Needed: 200,000 a year of the body of a ball head that holds a lamp on a tripod. Take the ball's middle as datum, heights upward. The ball is 19 mm across, on a 5.5 mm neck that must be able to lie level on one side. A 29 mm platform on the neck begins 16.5 mm from the datum and must clear the body there. From below come an 18.95 mm cup and, under it, a wedge; a plug with an M20 × 0.75 thread closes the body at −20 mm. An M4 screw at −12 mm, 135° round from the level neck, pushes the wedge. Opposite the screw, the wedge's key is 2.8 mm wide with 0.8 mm corners, reaches 11.7 mm from the axis, has its top at −11.5 mm and moves 1 mm in and 0.8 mm out. Locked, the cup lifts the ball against the body with 600 N.

The ball has to be trapped from above and loaded from below, so the bore is open at the bottom and narrows to a 17.6 mm mouth. Aluminium 6061 is turned with seat and thread in one chucking, then milled, drilled, tapped and anodised.

The ball bears only between diameters of 18.4 and 17.6 mm. There the seat leans at least 14° from the axis, so the ball will not jam unless friction passes 0.25. The 600 N becomes about 1900 N on some 64 mm² of seat, or 30 MPa.

An outside diameter of 28 mm clears the platform by 2.5 mm and leaves 4.4 mm of wall for the M4 thread. The notch is 6.35 mm wide, and its floor lies just where the level neck rests. The keyway is 3.175 mm wide and ends 12.8 mm from the axis. That gives the key its travel and still leaves 1.2 mm of wall.

The part in OpenSCAD (millimetres):

```openscad
// Housing.

$fn = 96;

HEAD_D = 28;
HEAD_H = 28;
HEAD_EDGE = 1.5;
SEAM = 0.4;
BALL_R = 9.5;
BALL_Z = 24;
NECK_D = 5.5;
MOUTH_D = 17.6;
FLANGE_H = 4;
PLUG_M = 20;
PLUG_PITCH = 0.75;
PLUG_DEPTH = 5.8;
BORE_D = PLUG_M - PLUG_PITCH;
BORE_TOP = 1.5;
SEAT_D = 18.4;  // the ball bears only where its seat is too steep to jam
SEAT = [acos(SEAT_D / 2 / BALL_R), acos(MOUTH_D / 2 / BALL_R)];  // angles from the ball's equator
NOTCH_W = 6.35;
LOCK_M = 4;
LOCK_Z = 12;
LOCK_TURN = 45;
KEYWAY_W = 3.175;  // opposite the lock screw
KEYWAY_END = 12.8;
KEYWAY_TOP = 13;

r = HEAD_D / 2;
top = HEAD_H - BALL_Z;
bottom = FLANGE_H - BALL_Z;
thread_end = bottom + PLUG_DEPTH;
eps = 0.01;

function arc(radius, from, to, centre = [0, 0], steps = 24) = [
    for (i = [0:steps])
        let (a = from + (to - from) * i / steps)
        centre + radius * [cos(a), sin(a)]
];

module slot(length, width) {
    hull()
        for (side = [-1, 1])
            translate([side * (length - width) / 2, 0])
                circle(d = width);
}

module housing() {
    rotate_extrude()
        polygon(concat(
            arc(BALL_R, SEAT[0], SEAT[1], steps = 8),
            [[MOUTH_D / 2, top]],
            arc(HEAD_EDGE, 90, 0, [r - HEAD_EDGE, top - HEAD_EDGE]),
            [
                [r, bottom + SEAM],
                [r - SEAM, bottom],
                [PLUG_M / 2, bottom],
                [PLUG_M / 2, thread_end],
                [BORE_D / 2, thread_end],
                [BORE_D / 2, BORE_TOP]
            ]
        ));
}

// the neck lies level in the notch
module notch() {
    translate([0, 0, HEAD_H / 2 - NECK_D / 2])
        rotate([-90, 0, 0])
            linear_extrude(HEAD_D)
                rotate(90)
                    slot(HEAD_H, NOTCH_W);
}

module lock_hole() {
    translate([0, 0, LOCK_Z - BALL_Z])
        rotate([0, -90, LOCK_TURN])
            cylinder(d = LOCK_M, h = HEAD_D);
}

// keyway for the wedge
module keyway() {
    translate([0, 0, bottom - eps])
        rotate(LOCK_TURN)
            linear_extrude(KEYWAY_TOP - FLANGE_H + eps)
                translate([KEYWAY_END / 2, 0])
                    slot(KEYWAY_END, KEYWAY_W);
}

difference() {
    housing();
    notch();
    lock_hole();
    keyway();
}
```
